A spring behind the shin lifts the toes of a walking trainer's foot. Its guide rod slides through a small pivot at the top, which also takes the spring's push. That pivot is the part wanted, 200 a year.

Datum: the middle of the shank bar's thickness, on the pivot's axis.
- The bar is 16 mm thick and has an 8 mm bore.
- The rod, 8 mm across and of 304 stainless steel, crosses the pivot's axis at a right angle, 28.2 mm from the datum.
- The spring, 16 mm across, sits round the rod below the pivot and presses through an M8 washer with 115 to 225 N.
- At every step the rod slides up to 30 mm and tilts by about 2 degrees.
- It must come off for service.
- Near the floor, wiped with disinfectant.

The spring pushes 20 mm outside the bar, so the pivot is a short cantilever: 225 N × 20.2 mm = 4.5 N m. On a 7.94 mm pin that gives 92 MPa, acceptable for 303 stainless steel, which turns well and is only passivated. How it stands the disinfectant is to be tested.

Pin and head are turned in one piece from bar. The head is 15 mm across, which leaves 2.5 mm on either side of the 10 mm cross hole at the pivot's axis. Its shoulder rests on one face of the bar, and a clip in a groove holds it on the other with 0.25 mm of play in all, so the pivot turns freely and comes off once the spring is held back, the rod's lower end unscrewed from the foot and the clip pulled. Even at its longest the spring pushes with 115 N and would throw the pivot off the rod, so a spring clamp must draw it together first, until its washer is loose.

A flat milled 5 mm below the axis gives the spring's washer a square seat. On the round head it would rock and wear a line. The flat and the cross hole are made on the mill.

Washer and rod set two more sizes:
- Toward the bar the flat ends 10 mm from the rod's axis, 18.2 mm from the datum. The 16 mm washer reaches 8 mm and has 0.2 mm of play round the rod, so on a flat that ended with it, it could catch on the step and sit askew.
- The rod slides in a plastic plain bush 8 × 10 × 10 mm. In a bare hole it would gall, as stainless steel on stainless steel does when dry; grease would be wiped off with the disinfectant. The hole is reamed to 10 H7, and the bush is pressed in from the flat until it lies 0.3 mm below it, so that the washer rests on steel. How the bush's plastic stands the disinfectant is to be tested too. At the flat the hole leaves only 0.6 mm of the head on either side. There the washer rests mainly on the 3 mm between the hole and its own edge toward the bar, and the 3 mm away from it.

CAD program (CadQuery, mm):

```python
"""Swivel. Guides the spring rod, which runs along y, and turns in the shank bar."""

import cadquery as cq

SLIDER_T = 16
FORK_HALF = 20
STRUT_Z = FORK_HALF + 8.2
SWIVEL_FLAT = 5
BUSH_D = 10  # plain bush 8 x 10 x 10, in which the rod slides

r, groove, top = 3.97, -SLIDER_T / 2 - 0.15, STRUT_Z + 8

body = (
    cq.Workplane("XZ")
    .polyline([
        (0, groove - 3), (r - 0.4, groove - 3), (r, groove - 2.6),
        (r, groove - 0.75), (3, groove - 0.75), (3, groove), (r, groove),  # DIN 6799 size 6
        (r, SLIDER_T / 2 + 0.05), (7.5, SLIDER_T / 2 + 0.05),
        (7.5, top - 0.5), (7, top), (0, top),
    ])
    .close()
    .revolve(360, (0, 0, 0), (0, 1, 0))
)

flat = (
    cq.Workplane("XY", origin=(0, -8, STRUT_Z - 10))
    .box(16, 8 - SWIVEL_FLAT, top - (STRUT_Z - 10), centered=(True, False, False))
)  # ends 2 mm beyond the washer's edge

bore = (
    cq.Workplane("XZ", origin=(0, 0, STRUT_Z))
    .circle(BUSH_D / 2)
    .extrude(8, both=True)
)  # H7; the bush lies 0.3 mm below the flat

result = body.cut(flat).cut(bore)
```
